- Closes the rear opening of a robot's base, and carries its charging strips, switch and charging socket.
- Datum: floor and centre line.
- Opening: from 91.5 to 212.5 mm high; 151 mm wide at both ends, widening to about 158 at 130 mm, where the upper and lower housings meet. These come off upward and downward.
- Two steel tabs behind it have M4 threads at x ±61, 120 and 196 mm high.
- Two bare 24 V strips, 80 x 12 x 3 mm, at 112 and 138 mm; M4 studs at x ±28. They must touch the dock before anything else.
- Switch and socket: on a 96 x 42 mm plate behind the panel, centred 188 mm high. They stand up to 5.1 mm out from the panel's rear face.
- Indoors, wiped with wet cloths; flame class V-0.
- 1,500 a year.

Bare charging strips are bolted straight to this panel, so it must insulate: black V-0 ABS. It is flat, so it is milled from sheet and needs no mould. It must not be lasered: ABS this thick melts and chars, and its fumes are toxic.

The thickness comes from the switch and socket, which stand up to 5.1 mm out from the rear face. In a 6 mm panel they stay below the front, and the strips reach the dock first. An 82 x 28 mm window lets them through and leaves a border to bond their plate to.

The outline is 150 mm wide at both ends and 157 at the housings' seam. It narrows upward and downward from there, so either housing slides off past it, with about 0.5 mm of gap all round. Four 5 mm holes take the M4 screws, and four of 4.5 mm the studs.

The model, in CadQuery:

```python
"""Service panel."""

import cadquery as cq

SIDES = (1, -1)  # left, right
CLEAR = {2: 2.4, 3: 3.4, 4: 4.5, 5: 5.5, 6: 6.6, 8: 9, 10: 11}  # clearance holes, ISO 273
BASE_REAR = 252
SEAM_HIGH = 130
PANEL_W, PANEL_Z, PANEL_FLARE = 150, (92, 212), 3.5  # service panel, widest at the seam
PANEL_Y, PANEL_T = BASE_REAR - 7, 6
PANEL_SCREWS = [(s * 61, z) for z in (120, 196) for s in SIDES]
CONTACT_Z = (112, 138)
CONTACT_STUDS = 56
SWITCH_WELL = (82, 28)
SWITCH_Z = 188


def symmetric(corners):
    """The corners of an outline from those of its right half."""
    return [*corners, *((-x, y) for x, y in reversed(corners))]


def pairs(x, ys):
    return [(s * x, y) for s in SIDES for y in ys]


panel = (
    cq.Workplane("XZ", origin=(0, PANEL_Y, 0))
    .polyline(symmetric([(PANEL_W / 2, PANEL_Z[0]), (PANEL_W / 2 + PANEL_FLARE, SEAM_HIGH), (PANEL_W / 2, PANEL_Z[1])]))
    .close()
    .extrude(-PANEL_T)
)
panel = panel.edges("<X or >X").fillet(20)
panel = panel.faces("<Z or >Z").edges("|Y").fillet(6)

panel = (
    panel.pushPoints(PANEL_SCREWS)
    .hole(5)
    .pushPoints(pairs(CONTACT_STUDS / 2, CONTACT_Z))
    .hole(CLEAR[4])
)

switch_well = (
    cq.Workplane("XZ", origin=(0, PANEL_Y, SWITCH_Z))
    .rect(*SWITCH_WELL)
    .extrude(-PANEL_T)
    .edges("|Y")
    .fillet(6)
)

result = panel.cut(switch_well)
```
